- Purpose: gives the upper balls of a caster's swivel a track on top of a soft steel fork.
- Datum: the swivel axis and the fork's flat top.
- Fork: flat from its 37.9 mm hole out to 54 mm diameter, falling away beyond.
- Race insert: a wall 37.5 mm across stands up through the fork's hole and must centre this part too. It keeps its full width for 1 mm above the fork, then rounds inwards.
- Balls: 19 of 7.94 mm on a 51 mm circle, centres about 8 mm up; a nut elsewhere takes up 1 mm either way.
- Fixed cover over the balls: 66 mm across, its rim 1.6 mm below the ball centres. Swarf and grease must not pass freely under it.
- Fixed bolt heads: 5.6 mm up, from 35.5 mm off the axis.
- Load at rest: 3,700 N downwards, mostly towards the wheel.
- Quantity: 50,000 a year.

A flat ring is enough, because the fork supports it directly under the balls: their circle lies 1.5 mm inside the edge of the flat. I blank it from 5 mm S355 strip, coin the track, trim and pierce it, then case-harden it. The underside stays plain.

The track's radius is 4.15 mm, slightly over the ball's 3.97. It is about 1.1 mm deep, so its flanks guide the balls sideways and nearly 3.9 mm of metal remains below.

The 37.9 mm hole gives 0.2 mm all round on the insert's wall. Outside, 70 mm carries the ring 2 mm past the cover's rim, which ends 1.2 mm above it. That narrow gap holds grease and turns swarf away without rubbing.

The price of this width is the bolt heads: the ring's top passes only 0.6 mm below their level. Paint is kept off the track.

CAD program (OpenSCAD, mm):

```openscad
// Race ring.

$fn = 192;

HEIGHT = 143.5;
PLATE_T = 4;
PLATE_Z = HEIGHT - PLATE_T;
RING_D = 70;
RING_T = 5;
RING_EDGE_R = 0.5;
UPPER_CUP_T = 2.5;
CUP_COIN = 0.3;  // pressed off the top of the balls' cover, to seat it flat against the plate above
UPPER_BALL_D = 7.94;
UPPER_PCD = 51;
UPPER_GROOVE_R = 4.15;
LOWER_PCD = 28.5;
LOWER_GROOVE_R = 2.5;
INSERT_T = 2;
INSERT_PLAY = 0.4;
INSERT_D = LOWER_PCD + 2 * (LOWER_GROOVE_R + INSERT_T);
CROWN_Z = 125.5;
CROWN_HOLE_D = INSERT_D + INSERT_PLAY;
UPPER_RACE_Z = PLATE_Z + CUP_COIN - UPPER_CUP_T;
RING_RACE_Z = UPPER_RACE_Z - UPPER_BALL_D;
eps = 0.01;

// A disc with the upper balls' groove coined into it.
module ring_pressing(diameter, edge_r) {
    rotate_extrude()
        difference() {
            hull() {
                square([diameter / 2, RING_T - edge_r]);
                square([diameter / 2 - edge_r, RING_T]);
                // the cut edge's roll-over
                translate([diameter / 2 - edge_r, RING_T - edge_r])
                    circle(r = edge_r);
            }
            translate([UPPER_PCD / 2, RING_RACE_Z - CROWN_Z + UPPER_GROOVE_R])
                circle(r = UPPER_GROOVE_R);
        }
}

module ring() {
    difference() {
        ring_pressing(RING_D, RING_EDGE_R);
        translate([0, 0, -eps])
            cylinder(d = CROWN_HOLE_D, h = RING_T + 2 * eps);
    }
}

ring();
```
